Two tapered roller bearings on a gearbox's pinion shaft get their preload from the distance between their inner rings, and this part sets that distance. The shaft is 25.01 mm in diameter, the facing ends of the inner rings are 34 mm across and nominally 16.5 mm apart, and a fixed housing shoulder of 44 mm bore surrounds the gap. A locknut clamps the whole stack; bearings and housing scatter, so the fitter must be able to correct the distance in steps of 0.02 mm on each of 4,000 gearboxes a year.

Preload depends on length alone, so this is a plain ring with two parallel ground faces. I turn it from C45 tube and grind it in graded lengths round 16.5 mm, in 0.02 mm steps; the fitter gauges the bearings and picks one.

The 25.1 mm bore slides over the shaft with 0.09 mm of play. The 31 mm outside stays within the 34 mm ring faces and 6.5 mm clear of the fixed shoulder. That leaves 260 mm² of section, so each 10 kN of nut force adds only 38 MPa and the ring hardly shortens when it is clamped.

The part in CadQuery (millimetres):

```python
"""Cone spacer."""

import cadquery as cq

TAPER_BEARING = (25, 52, 19.25)
CONE_W = 18
CUP_X = (86.5, 100.5)  # the cups are pressed in from both ends, against a solid shoulder
CONE_X = (CUP_X[0] - TAPER_BEARING[2], CUP_X[1] + TAPER_BEARING[2])
CONE_SPACER = (25.1, 31, CONE_X[1] - CONE_X[0] - 2 * CONE_W)  # sets the preload: ground in steps of 0.02, and chosen on the bench


def ring(bore, outside, width):
    return cq.Workplane("XY").circle(outside / 2).circle(bore / 2).extrude(width)


result = ring(*CONE_SPACER)
```
